- Pivot barrel at each end of the small links that let a hoe follow the ground.
- It turns between two plates, 60 mm apart inside, on a fixed sleeve of 13.9 mm that fills that gap.
- Bushes: two flanged bushes of glass-filled nylon, bore 14, outside 16, 11 long, flange 22 x 1, one pressed in from each end.
- Datum: midway between the plates. The link's two steel side bars are 4 mm thick and lie from 14 to 18 mm on each side, permanently joined to this part.
- Motion: 14 degrees each way, without stopping, in dust and mud.
- Load: about 0.8 kN along the link while hoeing, perhaps three times that on a stone.
- 80 a year.

The gap sets the length: 60 mm less two 1 mm flanges, less 1 mm of end play, leaves 57 mm. The barrel is 25 mm outside, so each 22 mm flange has a full face behind it.

Steel S355 suits the welds to the side bars. Thick tube is faced and chamfered, and the bore is drilled and reamed to 15.93 mm only after the link is welded. Bored earlier, it would shrink out of round at the welds and pinch the bushes. The 0.07 mm of press holds them in place.

The tube is 25 x 5, and its 5 mm wall is near enough to the bars' 4 mm for the two to heat evenly in welding; reaming leaves 4.5 mm. In the bushes, 0.8 kN on 2 x 11 x 14 mm is 2.6 MPa, and 8 MPa on a stone, which glass-filled nylon carries without grease. The link is coated last, with its bores plugged, and then gets its bushes: 0.06 mm of paint on a bore's wall would raise the press to 0.19 mm and close the bushes onto the sleeve.

The model, in CadQuery:

```python
"""Float boss."""

import cadquery as cq

EDGE = 0.5  # lead-in on turned ends and bores
FLOAT_BOSS_D = 25
FLOAT_BOSS_BORE = 15.93
FLOAT_BOSS_LENGTH = 57

result = (
    cq.Workplane("XY", origin=(0, 0, -FLOAT_BOSS_LENGTH / 2))
    .circle(FLOAT_BOSS_D / 2)
    .circle(FLOAT_BOSS_BORE / 2)
    .extrude(FLOAT_BOSS_LENGTH)
    .edges("%CIRCLE")
    .chamfer(EDGE)
)
```
